- Joins the front of a hand torch to its body, and presses lamp, reflector and lens into the head.
- Datum: torch face at x 0, torch axis; z up.
- Lamp: flat back at x 21.6, plate 20 in diameter, with two wires within 5 mm of the axis.
- Head: bore 34.2, rim at x 25, 39 outside. Glued to the collar for good.
- Body: socket 32.3 in diameter from x 37 to 44.3, 35.8 outside at its rim. One 2.2 x 6.5 tapping screw enters from below at x 41.
- O-ring 32 x 2 in front of the body's rim.
- Cell holder: front at x 44.5, 24.5 wide, must not slide forward.
- The lamp's spare wire coils up inside.
- Needed: one a year.

The collar must bottom on the lamp, so its first feature is a 2 mm web at x 21.6 with a 12 mm hole: it presses on the plate's outer ring and lets the wires through. The shoulder sits at x 25.4, 0.4 mm behind the head's rim, so the rim can't take the pressure first.

Behind it, the outside tapers to meet the body. The step at x 35.4 leaves 1.6 mm for the 2 mm O-ring, which is squeezed by a fifth. The spigot is 32 mm in diameter with a 1.8 mm wall and runs to x 44. That wall is too thin for a thread, so a 5 mm wide rib inside gives the screw something to bite. Two small ledges end 0.5 mm in front of the cell holder.

It is printed in clear PETG standing on the web, so the pressing face comes out flat and the web's hole stays open for the wire. The shoulder then overhangs by 2.3 mm and the ledges by 3.7 mm, so both are printed on supports. A sagging shoulder would eat into the 0.4 mm seam, and the supports under the ledges must be broken out through the open rear to make room for the wire.

The model, in build123d:

```python
"""Torch collar."""

from build123d import *

TAP_PILOT = 1.7
HEAD_L = 25
HEAD_R = 19.5
LENS_X = 2
LENS_T = 2
REFLECTOR_L = 16
LED_T = 1.6
HEAD_GAP = 0.4  # the collar is pushed home on lamp, reflector and lens, and glue fills this seam behind the head
COLLAR_END = 35.4
SPIGOT_D = 32
SPIGOT_END = 44
SUB = Mode.SUBTRACT
BASE_UP = (Align.CENTER, Align.CENTER, Align.MIN)


def block(x, y, z, mode=Mode.ADD):
    """A box between two values on each axis."""
    with Locations(Pos(*(sum(pair) / 2 for pair in (x, y, z)))):
        Box(*(abs(b - a) for a, b in (x, y, z)), mode=mode)


def rod(d, start, end, mode=Mode.ADD):
    """A cylinder from one point to another."""
    run = Vector(end) - Vector(start)
    with Locations(Plane(start, z_dir=run)):
        Cylinder(d / 2, run.length, align=BASE_UP, mode=mode)


def outline(plane, *steps):
    """A closed sketch through points; a pair of points is an arc through the first to the second."""
    with BuildSketch(plane) as sketch:
        with BuildLine():
            here = steps[0]
            for step in steps[1:]:
                if isinstance(step[0], tuple):
                    ThreePointArc(here, *step)
                    here = step[1]
                else:
                    Line(here, step)
                    here = step
            if here != steps[0]:
                Line(here, steps[0])
        make_face()
    return sketch.sketch


seat, shoulder, r = LENS_X + LENS_T + REFLECTOR_L + LED_T, HEAD_L + HEAD_GAP, SPIGOT_D / 2
with BuildPart() as collar:
    revolve(outline(Plane.XY, (seat, 6), (seat, 16.6), (seat + 0.4, 17), (shoulder, 17), (shoulder, HEAD_R - 0.2), (COLLAR_END, 17.9), (COLLAR_END, r), (SPIGOT_END - 0.5, r), (SPIGOT_END, r - 0.5),
                    (SPIGOT_END, r - 1.8), (seat + 2, r - 1.8), (seat + 2, 6)), Axis.X)
    block((seat + 2, SPIGOT_END), (-2.5, 2.5), (1 - r, 5.5 - r))  # rib for the screw
    for s in (-1, 1):
        block((COLLAR_END, SPIGOT_END), (s * (r - 5.5), s * (r - 1)), (-1, 1))  # stops for the cell holder
    rod(TAP_PILOT, (SPIGOT_END - 3, 0, -r), (SPIGOT_END - 3, 0, 6 - r), SUB)

result = collar.part
```
